Each jaw of the grapple swings on a 30 mm pin that runs in two of these, one in each side plate of the frame. That makes 1,200 a year.

Measure from the grapple's mid-plane, along the pin. The frame's side plate lies between 102 and 109.9 mm and has a 52.3 mm hole. The jaw's parts turn on both sides: one ends at 92.35 mm, the next begins at 146.35 mm.

Two replaceable flanged bushes go in, one from each end. They need a 36 mm seat and reach 21 mm deep. Each flange is 2.5 mm thick, 47 mm across, and wants 0.5 mm of side play. An M6 grease nipple must feed both.

The worst load on each is 130 kN across the pin, when one jaw jams. A tube of the jaw passes 41 mm from the pin's axis. Expect mud and grit.

The length follows from the neighbours: 54 mm between the jaw's parts, less two flanges and two plays, leaves 48 mm.

It is turned from S355 tube, since it has to be welded to the frame. A 52 mm neck goes through the side plate from outside and stands out 6.6 mm inside, so it can be welded on both faces. The rest is 60.3 mm across. Its shoulder lies on the plate and sets the position.

At 130 kN the bushes press on their seats with 130,000 / (2 x 21 x 36) = 86 MPa, which S355 takes easily with 8 mm of wall in the neck and 12 mm in the rest. The 36 mm bore is finished in the welded frame, in line with the opposite one, or the pin would bind.

The two bushes leave 6 mm free between them at mid-length. The nipple's hole opens there, so one nipple greases both. With its cap the nipple stands out 11.5 mm and reaches 30.2 + 11.5 = 41.7 mm from the pin's axis, where the jaw's tube could strike it. So the boss is welded in with this hole pointing up and outward, 56° above the horizontal, which the tube never reaches.

The part in CadQuery (millimetres):

```python
"""Hinge boss. z runs outward along the pin from the boss's inner end, 95.35 mm from the grapple's mid-plane."""

import cadquery as cq

T8 = 7.94
T13 = 12.7

LEVER_T = T13
OUTER_Y = 86
EYE_LEAD_IN = 1
CHEEK_T = T8
CHEEK_Y = 102
CHEEK_OUT = CHEEK_Y + CHEEK_T
THRUST_T = 2.5
END_PLAY = 0.5
BOSS_Y, BOSS_L, BOSS_D, BOSS_STEP_D = OUTER_Y + LEVER_T / 2 + THRUST_T + END_PLAY, 48, 60.325, 52
BOSS_STEP = CHEEK_OUT - BOSS_Y
BOSS_OUTSIDE = [(BOSS_STEP_D - 2, 0), (BOSS_STEP_D, 1), (BOSS_STEP_D, BOSS_STEP), (BOSS_D, BOSS_STEP), (BOSS_D, BOSS_L - 1), (BOSS_D - 2, BOSS_L)]
BUSH_SEAT = 36


def section(outside, inside):
    """Half the section of a round piece, from its (diameter, z) contours."""
    return cq.Workplane("XZ").polyline([(d / 2, z) for d, z in outside + inside[::-1]]).close()


def bore(d, length, edge):
    return [(d + 2 * edge, 0), (d, edge), (d, length - edge), (d + 2 * edge, length)]


boss = (
    section(BOSS_OUTSIDE, bore(BUSH_SEAT, BOSS_L, EYE_LEAD_IN))
    .revolve(360, (0, 0), (0, 1))
    .copyWorkplane(cq.Workplane("YZ", origin=(BOSS_D / 2, 0, BOSS_L / 2)))
    .circle(3)
    .cutBlind(-((BOSS_D - BUSH_SEAT) / 2 + 1))  # M6
)

result = boss
```
